Two identical discs turn the cranks' fast orbit into a gearhead's slow output.
- Ring: 52 pins of 6 mm on 84 mm radius. The disc orbits at 1.25 mm and must creep back by 1/51 of a turn per orbit; the second runs half a turn behind.
- Cranks: three needle cages, 26 mm outside and 12 mm wide, on 60 mm radius at 90°, 210° and 330°.
- Posts of the output carrier pass through at 30°, 150° and 270°: 44 to 71 mm radius, ±34° wide, corners 9 mm.
- A 55 mm tube passes through the centre.
- Axial room: 12 mm per disc.
- 245 N m rated, 1,225 N m in a stop.
- Play at the pins: a few thousandths of a millimetre.
- The shop cannot grind profiles; an outside grinder can.
- 2,000 a year.

One lobe fewer than the pins gives the creep, so the disc has 51. It is forged in 16MnCr5, turned and milled, then carburised, because lobes and needle bores both carry rolling contact. Faces and bores are ground in the shop. The lobes are left over size and ground outside, true to the bores.

The flanks stand 0.002 mm off the pins. Tips and roots stand 0.013 mm off, as room for heat and run-out where little torque is carried.

The bores sit a quarter of a lobe from a root. The same disc turned over therefore runs half a turn behind, and one part serves both places.

The windows stand 2 mm off the posts, which leaves 0.75 mm after the orbit. They also leave 6.7 mm of rim under the lobe roots. The 62 mm centre hole clears the tube by 2.25 mm. At 11.8 mm thick, the disc has 0.1 mm free on each face.

The model, in CadQuery:

```python
"""Cycloid disc. The bores stand a quarter of a lobe off a root, so the same disc, turned over, runs half a turn behind.
The lobes are milled over size, and after hardening jig ground true to the bores by an outside gear grinder"""

import cadquery as cq
from math import asin, cos, degrees, radians, sin, sqrt

CRANK_MODULE, CENTRE_TEETH, CRANK_TEETH = 1.25, 60, 36
PINS, PIN_D, PIN_CIRCLE_R, THROW = 52, 6, 84, 1.25
LOBES = PINS - 1
PIN_PLAY = 0.004  # off a pin's diameter, so that it rolls in its groove; pins are sorted in steps of 0.001, and a case with its discs takes one grade
LOBE_RELIEF = 0.002  # between a ground lobe's flank and a pin in the middle of its groove
LOBE_SHIFT = 0.03  # off the pin circle's radius for grinding the lobes: tips and roots stand 0.013 off the pins, as room for heat and run-out
PIN_R = (PIN_D - PIN_PLAY) / 2
LOBE_PATH_R = PIN_CIRCLE_R - LOBE_SHIFT
LOBE_INSET = PIN_R + LOBE_RELIEF - LOBE_SHIFT * sqrt(1 - (THROW * PINS / PIN_CIRCLE_R) ** 2)
LOBE_KNOTS = (0, 0.04, 0.08, 0.14, 0.29, 0.41)  # where its arcs meet, as shares of a lobe
CRANK_R = CRANK_MODULE * (CENTRE_TEETH + CRANK_TEETH) / 2
CRANK_ANGLES = (90, 210, 330)
POST_ANGLES = tuple(a - 60 for a in CRANK_ANGLES)
BREAK = 0.3  # broken edge
NEEDLE_CAGE = (20, 26, 12)  # DIN 5405 K20x26x12
POST_R0, POST_R1, POST_HALF_ANGLE, POST_CORNER = 44, 71, 34, 9
DISC_GAP = 0.1  # on each face
DISC_T = NEEDLE_CAGE[2] - 2 * DISC_GAP
DISC_BORE_D, WINDOW_ROOM = 62, 2


def polar(r, angle):
    return (r * cos(radians(angle)), r * sin(radians(angle)))


def ring_of(r, angles):
    return [polar(r, a) for a in angles]


def lobe_point(t):
    """The cycloid disc's outline, t degrees round from the root on +x: the pins' path less their radius, relieved at tip and root."""
    a = radians(t)
    path = cq.Vector(cos(a), sin(a)) * LOBE_PATH_R - cq.Vector(cos(PINS * a), sin(PINS * a)) * THROW
    normal = cq.Vector(cos(a), sin(a)) * LOBE_PATH_R - cq.Vector(cos(PINS * a), sin(PINS * a)) * (THROW * PINS)
    return path - normal.normalized() * LOBE_INSET


def lobe_arcs(lobe):
    """One lobe, root to root, as eleven arcs of three points each; they follow the curve within 0.001."""
    knots = [360 / LOBES * (lobe + share) for share in (*LOBE_KNOTS, *(1 - s for s in LOBE_KNOTS[::-1]))]
    return [[lobe_point(t) for t in (a, (a + b) / 2, b)] for a, b in zip(knots, knots[1:])]


def lobed_outline():
    return cq.Wire.assembleEdges(
        [cq.Edge.makeThreePointArc(*arc) for lobe in range(LOBES) for arc in lobe_arcs(lobe)]
    )


def post(room=0):
    """One post of the carrier, on +x, or with room the window round it."""
    r0, r1 = POST_R0 - room, POST_R1 + room
    # the sides stand off the post's by the room, so they reach further round at the inner radius
    a0, a1 = (POST_HALF_ANGLE + degrees(asin(room / r)) for r in (r0, r1))
    return (
        cq.Workplane("XY")
        .moveTo(*polar(r0, -a0))
        .lineTo(*polar(r1, -a1))
        .threePointArc((r1, 0), polar(r1, a1))
        .lineTo(*polar(r0, a0))
        .threePointArc((r0, 0), polar(r0, -a0))
        .close()
        .extrude(DISC_T)
        .edges("|Z")
        .fillet(POST_CORNER + room)
    )


bore_r = NEEDLE_CAGE[1] / 2
disc = (
    cq.Workplane("XY")
    .add(lobed_outline())
    .toPending()
    .pushPoints(ring_of(CRANK_R, CRANK_ANGLES))
    .circle(bore_r)
    .pushPoints([(0, 0)])
    .circle(DISC_BORE_D / 2)
    .extrude(DISC_T)
)

window = post(WINDOW_ROOM)
for angle in POST_ANGLES:
    disc = disc.cut(window.rotate((0, 0, 0), (0, 0, 1), angle))

# both mouths of the crank bores
disc = (
    disc.edges("%CIRCLE")
    .filter(lambda e: abs(e.radius() - bore_r) < 1e-5)
    .chamfer(BREAK)
)

result = disc.translate((0, 0, -DISC_T / 2))
```
